Design the pointer for a curved radio dial; 5,000 a year.

Measure from the dial's axis, which runs left to right: forward and up are positive. The scale is a curved sheet with outer radius 57 mm and inner radius 55.5 mm. It begins 2 mm behind the axis, at the top, and curves down to the front, to 72° from the top. A window covers it, with an inner radius of 61.5 mm.

The pointer is carried from inside the scale. A small brass slider has an upright front face 13 mm forward of the axis, from 23 to 45 mm up; from 28 mm up, a strip of it is free for you to fix to. The slider runs left and right, 174 mm in all.

The pointer has to reach the scale's outer face without touching scale or window, and must stand out against ivory from across a room. Keep it light: a cord drags it. Lamps warm the space slightly.

The only way from the slider to the outer face is round the scale's rear edge, so a single bent wire does it all. I use 1.2 mm brass, which solders straight to the brass slider. The pointer is painted dark red after soldering, to show against the ivory.

The wire starts 28 mm up and lies against the slider's face for 17 mm, which makes a long solder joint. It goes on up to 50 mm, then runs back under the scale to 7 mm behind the axis. There it clears the scale's edge by 4.4 mm. It rises to 59 mm, turns forward and follows the scale down through 65°.

At a radius of 59 mm it passes 1.4 mm above the scale and 1.9 mm below the window. I put it nearer the scale, so that it reads more truly from an angle.

The bends have a 2.5 mm radius, about twice the wire's thickness, so the brass doesn't crack. The whole pointer weighs about 1.2 g.

CAD program (CadQuery, mm):

```python
"""Pointer. The origin is on the dial's axis; Y runs to the rear, so forward is negative, and Z runs up."""

import math

import cadquery as cq

DIAL_Y = 90
DIAL_Z = 182
SCALE_R = 57
CORD_D = 0.5
CORD_Y = 78
ROD_ZS = (210, 222)
CARRIAGE_T = 0.8
CARRIAGE_Y = CORD_Y - CORD_D / 2
POINTER_D = 1.2
POINTER_R = 59

leg, under = CARRIAGE_Y - CARRIAGE_T - POINTER_D / 2 - DIAL_Y, SCALE_R - 7
foot = ROD_ZS[0] - DIAL_Z
bend = 2.5


def on_scale(angle):
    a = math.radians(angle)
    return POINTER_R * math.cos(a), POINTER_R * math.sin(a)


def pointer_path():
    """From the carriage round the scale's rear edge and down its face."""
    return (
        cq.Workplane("YZ")
        .moveTo(leg, foot)
        .lineTo(leg, under - bend)
        .tangentArcPoint((bend, bend))
        .lineTo(7 - bend, under)
        .tangentArcPoint((bend, bend))
        .lineTo(7, POINTER_R - bend)
        .tangentArcPoint((-bend, bend))
        .lineTo(0, POINTER_R)
        .threePointArc(on_scale(90 + 65 / 2), on_scale(90 + 65))
        .wire()
    )


path = pointer_path()
pointer = (
    cq.Workplane("XY", origin=(0, leg, foot))
    .circle(POINTER_D / 2)
    .sweep(path)
)

result = pointer
```
